A robot's side has a narrow slot through which a safety scanner looks out. We want a status light at the back of that slot, which also closes it to view. It lies between two flat plastic sills whose facing surfaces are 15 mm apart and which support it over a length of 98 mm.

The scanner's last ray runs parallel to the strip, 8 mm in front of its back face; nothing may reach that ray. A self-adhesive LED tape, 86 x 8 mm and 1 W, goes on the back. The light should look even from outside, and the slot dark grey when it is off. Indoors, no load beyond a finger's push. Four per robot, 480 a year.

The piece has to pass light, hide the tape behind it and stay out of the scanner's way. Grey diffusing acrylic does the first two: it scatters the light, so it glows when lit and looks dark grey when off. Clear sheet would show the LEDs, and so would smoked sheet, which is only tinted. Since the tape lies right against the 3 mm sheet, its LEDs must also sit close together for an even light; look at a lit sample before ordering.

It is a plain rectangle, 98 x 15 mm, so it is laser-cut from sheet, which also leaves clean edges for bonding to the sills. The height fills the gap between them, and the length matches their supported edge. With 3 mm of thickness the front face stays 5 mm behind the last ray, and the edges are wide enough to glue. The corners have a 1 mm radius. There are no holes, since the tape sticks to the back, with 6 mm free at each end.

The model, in CadQuery:

```python
"""Light strip."""

import cadquery as cq

WALL = 3
STRIP_H = 15
STRIP_L = 98

result = cq.Workplane("XY").rect(STRIP_L, STRIP_H).extrude(WALL).edges("|Z").fillet(1)
```
